The deck of a small toy aircraft has an assembly opening that must be covered by a neat round face.
- Seat: a flat-bottomed round recess, 43.8 mm across and 1.2 mm deep.
- Opening: 26.0 mm across, in the middle of the seat, through a deck 1.0 mm thick. Nothing may reach below the deck.
- Four holes of 1.7 mm on a 32 mm circle in the seat must also be hidden.
- The face may stand up to 1 mm above the recess's edge. No fastener may show.
- Mass up to 2.5 g. In a fall it feels 150 g, so it must stay put under 4 N.
- Dry indoor use; 100,000 a year.

A spigot of 25.8 mm drops into the 26.0 mm opening and centres the disc. The outside can then be 43.0 mm, and the 0.4 mm gap around it hides the stub of the edge gate. The spigot ends flush with the underside of the deck.

The disc is moulded in ABS and cemented to the seat, so no fastener shows. It rests on an outer ring about 5 mm wide, ample for 4 N.

The face has a raised centre and a raised rim with a shallow band between them. The underside steps up by the same 0.5 mm as the centre, so the wall stays 1.1 mm thick in both areas and the face is less likely to sink. The spigot is only 0.6 mm thick at its root, about 55% of the wall above it. A root of 1.0 mm would be about 90% and could draw a visible ring in the face. The rim stands 0.5 mm above the recess.

The model, in FreeCAD:

```python
"""Top disc, face up. The floor of its seat is at z = 30.6, not at the origin."""

import math

import FreeCAD as App
import Part
from FreeCAD import Vector

WALL = 1.0
DECK_Z = 30.6
DECK_HOLE_R = 13.0
DISC_R, DISC_TOP, DISC_RING_R, DISC_RIM_W, DISC_STEP = 21.5, 32.3, 16.5, 1.2, 0.5


def rounded_profile(points, rounded, radius):
    """Face inside the points, with an arc at each corner that rounded() picks; the first stays sharp."""
    edges = []
    start = points[0]
    for before, p, after in zip(points, points[1:], points[2:] + points[:1]):
        if rounded(p):
            u = (before - p).normalize()
            v = (after - p).normalize()
            half = u.getAngle(v) / 2
            setback = radius / math.tan(half)
            middle = p + (u + v).normalize() * (radius / math.sin(half) - radius)
            first, last = p + u * setback, p + v * setback
            edges.append(Part.LineSegment(start, first).toShape())
            edges.append(Part.Arc(first, middle, last).toShape())
            start = last
        else:
            edges.append(Part.LineSegment(start, p).toShape())
            start = p
    edges.append(Part.LineSegment(start, points[0]).toShape())
    return Part.Face(Part.Wire(edges))


low, under, spigot = DISC_TOP - DISC_STEP - 0.1, DECK_Z + DISC_STEP, DECK_HOLE_R - 0.1
outline = [(0, under), (spigot - 0.6, under), (spigot - 0.55, DECK_Z - WALL), (spigot - 0.3, DECK_Z - WALL), (spigot, DECK_Z - WALL + 0.3), (spigot, under),  # thin root, against a sink ring in the face
           (DISC_RING_R - 0.9, under), (DISC_RING_R - 0.4, DECK_Z), (DISC_R, DECK_Z), (DISC_R - 0.05, low), (DISC_R - 0.4, DISC_TOP),
           (DISC_R - DISC_RIM_W + 0.2, DISC_TOP), (DISC_R - DISC_RIM_W, low), (DISC_RING_R + 0.2, low), (DISC_RING_R - 0.2, low + DISC_STEP), (0, low + DISC_STEP)]
section = rounded_profile([Vector(x, 0, z) for x, z in outline], lambda p: p.x > 1 and p.z > DECK_Z + 0.1, 0.3)
disc = section.revolve(Vector(0, 0, 0), Vector(0, 0, 1), 360)

result = disc
Part.show(result)
```
